The upper end of a trailer jack's tube is open for assembly and greasing, and needs a cover against rain.

- The tube is 50.8 mm outside with a 46.8 mm bore.
- A lengthwise rib inside the bore reaches in to 18 mm from the axis and is about 15 mm wide where it meets the bore. It is rolled in from outside, where it leaves a groove whose floor is 20 mm from the axis.
- Other parts begin 12 mm below the tube's end near the bore, and 9.5 mm below it within 19 mm of the axis.
- The cover must stay on while towing, yet come off without damage when the owner greases the gears, using a screwdriver at most.
- The tube's bore is raw rolled strip, so its size varies a little.
- Sun, rain, road spray and grease.
- 100,000 a year.

A push-in plastic cap needs no fastener and comes off again. Polypropylene stands grease and flexes without cracking; black suits the sun.

The rim is 52 mm, so it overhangs the tube by 0.6 mm all round. An 11 mm skirt stays 1 mm clear of the parts below. It is 0.3 mm a side smaller than the bore, and four small ribs stand 0.2 mm proud of the bore to do the gripping. Ribs on a springy skirt take up the raw bore's variation better than a full tight ring. They taper at the tip to start easily. I expect a pull of about 65 N, to be tested.

A 22 mm gap in the skirt clears the tube's rib. The groove behind the rib runs out at the tube's end. A plain top's underside would lie 1.1 mm above the tube's end there, and an opening of 1.7 mm by about 6 mm inside the rim would let spray into the tube. So a pad thickens the top downward by 1.1 mm over the rib, 14 mm wide and from the rim in to 17 mm from the axis, and rests on the tube's end. The top is as thick there as at the rim, 2.5 mm. A tab, 8 mm wide and 2 mm proud of the rim, gives a screwdriver its hold. The walls are 1.1 to 1.4 mm at skirt and top, and everything draws along the axis, so the mould needs no slides.

CAD program (FreeCAD, mm):

```python
"""Cap, drawn upside down: z = 0 is the tube's end, +z runs down into the tube, and the tube's rib lies toward +x."""

import math

import FreeCAD as App
import Part
from FreeCAD import Vector

TUBE_D = 50.8
TUBE_WALL = 2
TUBE_BORE = TUBE_D - 2 * TUBE_WALL
CAP_D, CAP_T, CAP_TAB_W, CAP_TAB, CAP_TAB_ANGLE = 52, 2.5, 8, 2, 135  # the tab prises it off for greasing
CAP_SKIRT, CAP_WALL, CAP_PLAY, CAP_GAP = 11, 1.4, 0.3, 22  # the gap clears the tube's rib
CAP_RIBS, CAP_RIB_D, CAP_GRIP, CAP_LEAD = 4, 2, 0.2, 4  # ribs on the springy skirt grip the bore
CAP_PAD_X, CAP_PAD_W = 17, 14  # the pad rests on the tube's end and shuts the groove behind its rib


def turn(profile):
    points = [Vector(r, 0, z) for r, z in profile]
    face = Part.Face(Part.makePolygon(points + points[:1]))
    return face.revolve(Vector(0, 0, 0), Vector(0, 0, 1), 360)


def circles_at(shape, z):
    return [e for e in shape.Edges if isinstance(e.Curve, Part.Circle) and abs(e.Curve.Center.z - z) < 1e-6]


skirt, floor = TUBE_BORE / 2 - CAP_PLAY, CAP_WALL - CAP_T
cap = turn([
    (0, -CAP_T), (CAP_D / 2, -CAP_T), (CAP_D / 2, 0), (skirt, 0), (skirt - 0.15, CAP_SKIRT),
    (skirt - CAP_WALL + 0.15, CAP_SKIRT), (skirt - CAP_WALL, floor), (0, floor),
])
cap = cap.makeFillet(CAP_WALL, circles_at(cap, -CAP_T))
cap = cap.makeFillet(CAP_WALL / 2, circles_at(cap, floor))

gap_x, gap_h = skirt - CAP_SKIRT / 2, CAP_SKIRT + 1
gap_low = CAP_GAP / 2
gap_high = gap_low + gap_h * math.tan(math.radians(1))
gap = Part.Face(Part.makePolygon([
    Vector(gap_x, -gap_low, 0), Vector(gap_x, gap_low, 0),
    Vector(gap_x, gap_high, gap_h), Vector(gap_x, -gap_high, gap_h),
    Vector(gap_x, -gap_low, 0),
])).extrude(Vector(CAP_SKIRT, 0, 0))

pad = Part.makeBox(skirt - CAP_PAD_X, CAP_PAD_W, CAP_WALL, Vector(CAP_PAD_X, -CAP_PAD_W / 2, -CAP_WALL))

rib = turn([
    (0, 0), (CAP_RIB_D / 2, 0), (CAP_RIB_D / 2, CAP_SKIRT - CAP_LEAD),
    (CAP_RIB_D / 8, CAP_SKIRT - 1), (0, CAP_SKIRT - 1),
])
rib.translate(Vector(TUBE_BORE / 2 + CAP_GRIP - CAP_RIB_D / 2, 0, 0))
ribs = []
for i in range(CAP_RIBS):
    copy = rib.copy()
    copy.rotate(Vector(0, 0, 0), Vector(0, 0, 1), (180 + 360 * i) / CAP_RIBS)
    ribs.append(copy)

tab = Part.makeBox(2 * CAP_TAB, CAP_TAB_W, CAP_T, Vector(CAP_D / 2 - CAP_TAB, -CAP_TAB_W / 2, -CAP_T))
tab = tab.makeFillet(CAP_WALL, [e for e in tab.Edges if abs(e.tangentAt(e.FirstParameter).z) > 0.99])
tab.rotate(Vector(0, 0, 0), Vector(0, 0, 1), CAP_TAB_ANGLE)

result = cap.cut(gap).multiFuse([pad, *ribs, tab]).removeSplitter()
Part.show(result)
```
